A screw actuator tilts a solar table by pulling and pushing on its middle rafter. This part joins the actuator's pin to the rafter; a pair straddles the rod's eye, which makes 600 a year.

Take the pin's axis as datum. The pin is 19.92 mm thick. The rafter's underside lies 40 mm above it: a hollow section with a 4 mm wall, flat over a width of 54 mm. The eye is 35 mm wide and needs a gap of 36 mm, centred under the rafter.

The rod hangs from the pin and swings from 2 to 40 degrees off the rafter's normal, toward the hinge. A locking nut on it, wider than the gap, begins 53 mm from the pin and must pass freely.

Wind puts 17.5 kN of pull on the pair, at worst at 40 degrees. It all stands outdoors, untended.

Two flat plates do this, laser-cut from 8 mm S355 and welded under the rafter. With a 36 mm gap their outer faces are 52 mm apart, so both stand on the flat of the tube and not on its rounded corners.

The lower end is an arc of 50 mm radius about the pin, which clears the locking nut by 3 mm. Straight flanks run from it, tangentially, to a foot 230 mm long. The long foot spreads the pull over the rafter's thin wall. The outline is symmetrical, so an ear can't be welded on the wrong way round.

Each ear carries 8.75 kN. On 20 x 8 mm of hole that is 55 MPa, and 39.8 mm of steel remains below the hole.

The hole is 20.4 mm. The ears are galvanised with the rafter, and the pin must still go in after the zinc has narrowed the hole.

The model, in OpenSCAD:

```openscad
// Rod ear.

$fn = 96;

LUG_T = 8;
BLOCK_W = 50;
EAR_PLAY = 0.4;
LEVER_DROP = 15;
ROD_PIN_D = 20;
ROD_EAR_R = 50;

eps = 0.01;

// A round end about the origin, with tangents to the first and last of the corners, which run anticlockwise.
module lug_outline(r, points) {
    first = points[0];
    last = points[len(points) - 1];
    start = atan2(last.y, last.x) + acos(r / norm(last));
    end = atan2(first.y, first.x) - acos(r / norm(first)) + 360;
    steps = ceil($fn / 2);
    polygon(concat(
        points,
        [for (i = [0 : steps])
            let (a = start + (end - start) * i / steps)
            r * [cos(a), sin(a)]]
    ));
}

rise = LEVER_DROP + BLOCK_W / 2;

difference() {
    linear_extrude(LUG_T)
        lug_outline(ROD_EAR_R, [[115, rise - 8], [115, rise], [-115, rise], [-115, rise - 8]]);
    translate([0, 0, -eps])
        cylinder(h = LUG_T + 2 * eps, d = ROD_PIN_D + EAR_PLAY);
}
```
